- Keeps a loose gear wheel on a toy's winding shaft.
- Datum: the shoulder that this part is pressed against. The shoulder is 4.2 mm in diameter; the seat beyond it is 3.7 mm in diameter and 1.3 mm long.
- The wheel has a 4.3 mm bore and runs beside the shoulder with 0.1 mm of play.
- From 4.4 mm radius outwards, the wheel has windows in which pawl tips can stand slightly proud. Stay clear of them.
- Another gear's rim passes close to the shaft from 1.35 mm beyond the shoulder.
- While the key is turned, the pawls push the wheel against this part with about 4 N.
- Fitted on a hand press; it must stay put without welding.
- 50,000 pieces a year.

The grip has to come from a very short length. A flat 0.5 mm washer would hold on 0.5 mm only. A collar drawn round the hole makes the ring 1.0 mm long. Less the 0.2 mm round at its mouth, it holds on 0.8 mm, and it still ends 0.35 mm short of the passing gear.

The bore is 3.62 mm on a 3.7 mm seat. That 0.08 mm of interference has to resist only about 4 N, and the collar can stretch a little as it goes on. The mouth is rounded by 0.2 mm, so the ring starts straight under a hand press and shaves nothing off the seat.

The disc is 7.0 mm across. It overlaps the wheel's bore by 1.35 mm all round and stays 0.9 mm inside the pawl windows.

Mild steel draws well, and a press makes the piece in two steps: the collar first, then the disc blanked round it, so that the two are concentric.

CAD program (OpenSCAD, mm):

```openscad
// Arbor ring.

$fn = 96;

GRIP = 0.08;  // interference of stampings that are pressed on
COLLAR_H = 0.5;  // a drawn collar
COLLAR_LEAD = 0.2;  // and the die's round at its mouth
RING_SEAT_D = 3.7;
ARBOR_RING_D = 7.0;
RING_T = 0.5;

eps = 0.01;

// A stamping with a collar drawn round its hole. It is pressed on rounded mouth first, until it lies against a shoulder.
module with_collar(thick, axle) {
    difference() {
        union() {
            linear_extrude(thick) children();
            cylinder(d = axle - GRIP + thick, h = thick + COLLAR_H);
        }
        collar_bore((axle - GRIP) / 2, thick + COLLAR_H);
    }
}

// The hole, flared by the round at its mouth
module collar_bore(r, h) {
    steps = 24;
    rotate_extrude()
        polygon(concat(
            [[0, -eps], [r + COLLAR_LEAD, -eps]],
            [for (i = [0 : steps])
                let (a = 270 - 90 * i / steps)
                [r + COLLAR_LEAD * (1 + cos(a)), COLLAR_LEAD * (1 + sin(a))]],
            [[r, h + eps], [0, h + eps]]
        ));
}

with_collar(RING_T, RING_SEAT_D)
    circle(d = ARBOR_RING_D);
```
